- Carries the idler axle of a toothed-belt drive and sets the belt's tension. One part serves all four axes of a dispensing robot; 1,200 a year.
- Datum: idler axis; x away from the motor, y across, z = 0 on the wall face that the part slides on. The belt's middle runs at z = +15.5.
- Wall: 27 x 23 mm opening round the axis, two M4 threads at x = -22, y = ±9.
- Axle: spigot 6.02 mm, 7.8 mm long, its shoulder at z = 0, held by an M4 screw from behind.
- On three axes an M4 screw pushes at the motor end (y = 0, z = -4). On the fourth an M4 screw pulls from the far end (y = 7, z = -4), its tip at x = -2.5.
- Adjustment: at least ±2 mm.
- Load: two strands of 45 N at rest, 25 N on the fourth axis. When the motor (1.2 N m) pulls its hardest by way of the idler, each strand carries up to 126 N, on the fourth axis 157 N.

The plate has to slide, lock and hold an axle square. The belt pulls with up to 2 x 157 = 314 N at 15.5 mm from the wall, so 4.9 N m tries to tip it. I make it 30 mm wide, which lets it bear 3.5 mm on each side of the opening.

It is 8 mm thick, just over the spigot's length, so the axle's screw can draw the shoulder down. The bore is reamed to 6 mm for a press fit.

Two slots, 9.5 mm long and 4.5 mm wide, give M4 screws ±2.5 mm. Even at 1.5 kN a screw, friction holds 0.15 x 3,000 = 450 N, 1.4 times the belt's hardest pull, and the pushing or pulling screw backs it up.

The far end has an M4 thread 14 mm deep. That leaves room for the screw's tip as the belt is drawn tight, and 2 mm of metal beside the axle's bore. The motor end stays plain for the pushing screw. The shape is a piece of 6061 flat bar sawn to 38 mm, then slotted, reamed and tapped.

The model, in CadQuery:

```python
"""Tensioner."""

import cadquery as cq

PITCH = {2: 0.4, 3: 0.5, 4: 0.7, 5: 0.8, 6: 1}
CLEARANCE = {2: 2.4, 3: 3.4, 4: 4.5, 5: 5.5, 6: 6.6, 8: 9}
AXLE_SPIGOT = 6
TENSIONER, TENSIONER_X = (38, 30, 8), -30
LOCK_X, LOCK_Y, LOCK_SLOT = -22, 9, 9.5
DRAW_Y, DRAW_THREAD = 7, 14  # on the fourth axis a screw in the far end (+x) draws the tensioner


def tapped(face, m, depth):
    """A blind thread, drilled three pitches deeper."""
    thread = face.circle(m / 2).extrude(-depth)
    core = face.circle((m - PITCH[m]) / 2).extrude(-(depth + 3 * PITCH[m]), combine=False)
    return thread.union(core)


def make_tensioner():
    plate = (
        cq.Workplane("XY")
        .moveTo(TENSIONER_X + TENSIONER[0] / 2, 0)
        .rect(*TENSIONER[:2])
        .pushPoints([(LOCK_X, -LOCK_Y), (LOCK_X, LOCK_Y)])
        .slot2D(LOCK_SLOT, CLEARANCE[4])
        .moveTo(0, 0)
        .circle(AXLE_SPIGOT / 2)
        .extrude(-TENSIONER[2])
    )
    end = cq.Workplane("YZ", origin=(TENSIONER_X + TENSIONER[0], DRAW_Y, -TENSIONER[2] / 2))
    return plate.cut(tapped(end, 4, DRAW_THREAD))


result = make_tensioner()
```
